- One of the like sheets in the 65 mm stator stack of a two-phase, 1.8 degree stepper motor; 645,000 a year.
- Carries alternating flux from coils of 97 ampere-turns a pole.
- Datum: shaft axis.
- Rotor: 35 mm across, 50 teeth, to run with a gap of 0.08 mm.
- End bells: 60 mm square, with corner recesses whose walls lie 19.8 mm off the axis. The sheet's edge is the motor's outside there.
- Mounting holes in the front bell's flange: on a 47.14 mm square, in front of the recesses, along which their M4 cap screws are put in.
- Four M3 tie screws pass at (-16.5, 26.5) and each quarter turn.
- Eight coils of 27 turns, 0.7 mm wire, laid from the bore by a nozzle 1.5 mm wide, over insulation 0.9 mm thick.
- Sheets must hold to each other before winding, and the bore is finished in the stack.

Alternating flux calls for thin electrical steel, here 0.5 mm M400-50A, and the quantity for a progressive die.

Eight poles carry six teeth each, at the rotor's pitch of 7.2 degrees. The poles are 45 degrees apart, or 6.25 pitches, so neighbours stand a quarter pitch out of step and two phases can drive the rotor. The tooth gaps are 1.35 mm wide and 0.8 mm deep.

Between the shoes a mouth of 1.84 mm lets the nozzle pass with 0.17 mm a side. A wider one would cut into the outer teeth. The poles are 6.2 mm wide, and behind the slots 3.4 mm of yoke remains at the flat sides.

Four half-sheared pegs, 2 mm across and 0.25 mm high, press into the next sheet. They lie across the corner recesses from the tie holes, outside the slots. The bore is honed to 35.16 mm once the stack is bonded. The program draws it at that finished size; the die must punch it at 35.1 mm, which leaves 0.03 mm a side for the hone.

CAD program (FreeCAD, mm):

```python
"""Stator lamination."""

import math
import FreeCAD as App
import Part
from FreeCAD import Vector

FRAME = 60
RECESS = 19.8  # from the axis to the walls of the corner recesses
LOBE_R = 3.3
ROOT_R = 3.5  # leaves 3.8 round each mounting hole, for an M4 cap screw (ISO 4762) without a washer
TIE_AT = (-16.5, 26.5)
TIE_HOLE_D = 3.3
SHEET = 0.5
POLES, POLE_TEETH = 8, 6
BORE_D = 35.16  # leaves an air gap of 0.08
POLE_W = 6.2
SHOE_ROOT, SHOE_TIP_R, SHOE_ANGLE = 19.4, 19.35, 19.5
SLOT_BACK, SLOT_CORNER, SLOT_R = 26.6, 27.03, 1.3
TOOTH_GAP, STATOR_GAP_DEEP = 1.35, 0.8
DIMPLE_D, DIMPLE_H, DIMPLE_GRIP = 2, 0.25, 0.02  # half-sheared pegs lock sheet to sheet
ROTOR_TEETH = 50
TOOTH_PITCH = 360 / ROTOR_TEETH
POLE_PITCH = 360 / POLES
UP = Vector(0, 0, 1)


def turned(point, degrees):
    """The point turned about the axis; what follows x and y is kept."""
    c, s = math.cos(math.radians(degrees)), math.sin(math.radians(degrees))
    return (point[0] * c - point[1] * s, point[0] * s + point[1] * c, *point[2:])


def outline(corners):
    """A face through corners (x, y, radius)."""
    points = [Vector(x, y, 0) for x, y, r in corners]
    bends = []
    for i, (x, y, radius) in enumerate(corners):
        point = points[i]
        if radius == 0:
            bends.append((point, None, point))
            continue
        back = (points[i - 1] - point).normalize()
        ahead = (points[(i + 1) % len(points)] - point).normalize()
        half = back.getAngle(ahead) / 2
        reach = radius / math.tan(half)
        middle = point + (back + ahead).normalize() * (radius / math.sin(half) - radius)
        bends.append((point + back * reach, middle, point + ahead * reach))
    edges = []
    for i, (start, middle, end) in enumerate(bends):
        edges.append(Part.LineSegment(bends[i - 1][2], start).toShape())
        if middle is not None:
            edges.append(Part.Arc(start, middle, end).toShape())
    return Part.Face(Part.Wire(edges))


TIES_AT = [turned(TIE_AT, 90 * k) for k in range(4)]
STATOR_DIMPLES_AT = [(-x, y) for x, y in TIES_AT]


def body_corners(half=FRAME / 2):
    """The square with its four recessed corners."""
    wall = RECESS + half - FRAME / 2
    return [turned(c, 90 * k) for k in range(4) for c in ((half, wall, LOBE_R), (wall, wall, ROOT_R), (wall, half, LOBE_R))]


def slot_corners():
    """One winding slot, from shoe tip to shoe tip, between the pole on +x and the next one."""
    half = math.radians(POLE_PITCH / 2)
    corner = (SLOT_CORNER - SLOT_BACK * math.cos(half)) / math.sin(half)
    flank = [(*turned((SHOE_TIP_R, 0), SHOE_ANGLE), 0), (SHOE_ROOT, POLE_W / 2, SLOT_R), (SLOT_BACK, POLE_W / 2, SLOT_R), (SLOT_BACK, corner, SLOT_R)]
    return flank + [turned((x, -y, r), POLE_PITCH) for x, y, r in reversed(flank)]


def slot_punch():
    """The slot with its opening into the bore."""
    mouth = [(*turned((BORE_D / 2 - 1, 0), angle), 0) for angle in (SHOE_ANGLE, POLE_PITCH - SHOE_ANGLE)]
    return [mouth[0], *slot_corners(), mouth[1]]


def stator_gap_angles():
    return [pole * POLE_PITCH + (k - (POLE_TEETH - 2) / 2) * TOOTH_PITCH for pole in range(POLES) for k in range(POLE_TEETH - 1)]


def stator_gap():
    """The round-bottomed gap between two teeth, on +x and open to the bore."""
    inner, outer = BORE_D / 2 - STATOR_GAP_DEEP, BORE_D / 2 + STATOR_GAP_DEEP
    y = TOOTH_GAP / 2
    low, high = Vector(outer - y, -y, 0), Vector(outer - y, y, 0)
    sides = Part.makePolygon([high, Vector(inner, y, 0), Vector(inner, -y, 0), low])
    end = Part.Arc(low, Vector(outer, 0, 0), high).toShape()
    return Part.Face(Part.Wire(sides.Edges + [end]))


def through(face):
    """A cutter of the face's shape, right through the sheet."""
    return face.translated(Vector(0, 0, -1)).extrude(Vector(0, 0, SHEET + 2))


def interlock(places, last):
    """Pegs and pits of a sheet in a stack; the last sheet has holes for the pegs, so that the stack ends flat."""
    pits = [Part.makeCylinder(DIMPLE_D / 2, SHEET if last else DIMPLE_H, Vector(x, y, 0)) for x, y in places]
    pegs = [Part.makeCylinder((DIMPLE_D + DIMPLE_GRIP) / 2, DIMPLE_H, Vector(x, y, SHEET)) for x, y in places]
    return pits, pegs


last = False

sheet = outline(body_corners()).extrude(Vector(0, 0, SHEET))
sheet = sheet.cut(Part.makeCylinder(BORE_D / 2, SHEET + 2, Vector(0, 0, -1)))

slot = through(outline(slot_punch()))
sheet = sheet.cut([slot.rotated(Vector(0, 0, 0), UP, k * POLE_PITCH) for k in range(POLES)])

gap = through(stator_gap())
sheet = sheet.cut([gap.rotated(Vector(0, 0, 0), UP, angle) for angle in stator_gap_angles()])

sheet = sheet.cut([Part.makeCylinder(TIE_HOLE_D / 2, SHEET + 2, Vector(x, y, -1)) for x, y in TIES_AT])

pits, pegs = interlock(STATOR_DIMPLES_AT, last)
sheet = sheet.cut(pits)
if not last:
    sheet = sheet.multiFuse(pegs)

result = sheet.removeSplitter()
Part.show(result)
```
